The deck carries everything on an indoor rover: 2 kg, wheels 250 mm apart lengthwise, tyres 238 mm apart. One needed. Datum: middle of rear edge, top face; x right, y forward, mm.

Screws:
- M4: motor brackets x ±90, ±104.5, y 5.5, 20.5; casters (plates to y 293.5) x ±75.5, ±103.5, y 240.5, 286.5.
- M3: gripper x 17.75, y 232, 280; converter x 9, 67, y 47.5, 81.5; battery (±28.5, 39.5); switch x 91, y 163, 175; computer (−6.2, 130.9), (1.9, 202.4); motor driver, 37 square about (−86.5, 75), turned 2°.
- M2: servo board (100.5, 213), (81.5, 157), (95.5, 185).
- 1/4 inch: camera (0, 213.8).

Passing through: servo flange 19 x 54.5 at (−12.75, 256); plug 12.6 x 5 at (−28, 204.8), turned −6.5°; screwdriver at (8.5, 65.5), (67.5, 58); wire pairs near the motor driver.

A flat plate does the whole job, so I rout it from 5 mm MDF in one set-up, every hole drilled from the same face. With 20 N in the middle of the 250 mm span it sags about 1 mm; 3 mm board would sag nearly five times as much.

At 230 mm wide it clears each tyre by 4 mm. At 295 mm long it just covers the caster plates.

The servo's window is 22 x 57 mm, so flange and nuts hang freely in it. The plug's slot is 17 x 7 mm and turned with the computer. Both have 3 mm corners, which a 6 mm cutter leaves by itself.

Wires and screwdriver share one size, 9 mm, which passes a pair of supply wires. The rear bracket holes leave only 3.25 mm to the edge. I accept that, because the bolts clamp the board against a steel plate there.

CAD program (CadQuery, mm):

```python
"""Deck."""

import cadquery as cq

DECK_W, DECK_L, DECK_T = 230, 295, 5
M2_CLEAR = 2.4
M3_CLEAR = 3.4
M4_CLEAR = 4.5
TRIPOD_CLEAR = 6.8
WIRE_HOLE_D = 9
WIRE_HOLES = {"front motor": (-88, 110), "rear motor": (-82, 41.5), "bridge": (-50, 113), "converter": (-46, 124), "spare": (-94, 41)}
SPARE_HOLE_D, SPARE_HOLES = 3, [(-32, 255), (70, 260)]
ROUTER_R = 3
SIDES = (-1, 1)
AXLE_Y = 13
MOTOR_FACE_X = 112
BRACKET_HOLES = [(x, y) for x in (-7.5, -22) for y in (-7.5, 7.5)]  # from the motor's face and the axle
CASTER_X = 89.5
CASTER_Y = 263.5
CASTER_HOLES = (28, 46)
GEAR_MODULE = 1.5
GEAR_TEETH = 17
CRANK_X, CRANK_Y = GEAR_MODULE * GEAR_TEETH / 2, 266
BASE_Y = (221, 293)
SERVO_L = 40
SERVO_NOSE = 10
SERVO_HOLES, SERVO_Y = (10, 48), CRANK_Y + SERVO_NOSE - SERVO_L / 2
SERVO_WINDOW = (22, 57)
BASE_BOLTS = [(CRANK_X + SERVO_HOLES[0] / 2, SERVO_Y + j * SERVO_HOLES[1] / 2) for j in SIDES]
FOOT_L = 14
FOOT_Y = BASE_Y[0] - FOOT_L / 2 - 0.2  # the gripper's base keeps the foot from turning
CASE_AT, CASE_TURN = (-23, 169), -6.5
CASE_EARS = [(x, s * 36) for x in (-41, 21) for s in SIDES]
CASE_BOLTS = CASE_EARS[2:]
ENCODER_SLOT_AT, ENCODER_SLOT = (-9, 35), (17, 7)  # in the deck ahead of the computer's case; it passes the encoders' plug
BRIDGE_AT = (-86.5, 75)
BRIDGE_TURN = 2
BRIDGE_PILLAR = 20
BRIDGE_HOLES = [(18.5 * i, 18.5 * j) for i, j in ((-1, -1), (1, -1), (1, 1), (-1, 1))]
PWM_AT = (91, 185)
PWM_TURN = -90
PWM_PILLAR = 6
PWM_HOLES = [(28 * i, 9.5 * j) for i, j in ((-1, 1), (1, -1), (1, 1), (-1, -1))]
PWM_REST = (0, 4.5)  # a third pillar bears the push on the terminal
CONVERTER_AT = (38, 64.5)
CONVERTER_PILLAR = 10
CONVERTER_HOLES = [(29 * i, 17 * j) for i in SIDES for j in SIDES]
CONVERTER_TERMINALS = [(-29.5, 1), (29.5, -6.5)]  # input and output, under the board
CRADLE_BOLTS = [(s * 28.5, 39.5) for s in SIDES]
SWITCH_AT = (110, 157, -16)
SWITCH_HOLES = [(-19, 6), (-19, 18)]
SWITCH_BOLTS = [(SWITCH_AT[0] + x, SWITCH_AT[1] + y) for x, y in SWITCH_HOLES]
CASE = cq.Location((*CASE_AT, 0), (0, 0, 1), CASE_TURN)
BRIDGE = cq.Location((*BRIDGE_AT, BRIDGE_PILLAR), (0, 0, 1), BRIDGE_TURN)
PWM = cq.Location((*PWM_AT, PWM_PILLAR), (0, 0, 1), PWM_TURN)
CONVERTER = cq.Location((*CONVERTER_AT, CONVERTER_PILLAR))


def spot(frame, x, y):
    """A point of a frame, in the frame that this lies in."""
    return (frame * cq.Location((x, y, 0))).toTuple()[0][:2]


def grid(along_x, along_y):
    return [(i * along_x / 2, j * along_y / 2) for i in SIDES for j in SIDES]


CASTER_BOLTS = [(s * CASTER_X + x, CASTER_Y + y) for s in SIDES for x, y in grid(*CASTER_HOLES)]
BRACKET_SPOTS = [(s * (MOTOR_FACE_X + x), AXLE_Y + y) for s in SIDES for x, y in BRACKET_HOLES]
BRIDGE_SPOTS = [spot(BRIDGE, *p) for p in BRIDGE_HOLES]
PWM_SPOTS = [spot(PWM, *p) for p in [*PWM_HOLES[:2], PWM_REST]]
CONVERTER_SPOTS = [spot(CONVERTER, *p) for p in CONVERTER_HOLES]
DRIVER_HOLES = [spot(CONVERTER, *p) for p in CONVERTER_TERMINALS]  # to reach the terminals' screws from below
CASE_SPOTS = [spot(CASE, *p) for p in CASE_BOLTS]
DECK_HOLES = {
    M2_CLEAR: PWM_SPOTS,
    SPARE_HOLE_D: SPARE_HOLES,
    M3_CLEAR: BRIDGE_SPOTS + CONVERTER_SPOTS + CASE_SPOTS + BASE_BOLTS + CRADLE_BOLTS + SWITCH_BOLTS,
    M4_CLEAR: CASTER_BOLTS + BRACKET_SPOTS,
    TRIPOD_CLEAR: [(0, FOOT_Y)],
    WIRE_HOLE_D: [*WIRE_HOLES.values(), *DRIVER_HOLES],
}
DECK_WINDOWS = [((-CRANK_X, SERVO_Y), SERVO_WINDOW, 0), (spot(CASE, *ENCODER_SLOT_AT), ENCODER_SLOT, CASE_TURN)]  # middle, size, turn

deck = cq.Workplane("XY").center(0, DECK_L / 2).rect(DECK_W, DECK_L).extrude(-DECK_T)
for diameter, spots in DECK_HOLES.items():
    deck = deck.cut(cq.Workplane("XY").pushPoints(spots).circle(diameter / 2).extrude(-DECK_T))
for middle, size, turn in DECK_WINDOWS:
    window = cq.Workplane("XY").rect(*size).extrude(-DECK_T).edges("|Z").fillet(ROUTER_R)
    deck = deck.cut(window.rotate((0, 0, 0), (0, 0, 1), turn).translate((*middle, 0)))

result = deck
```
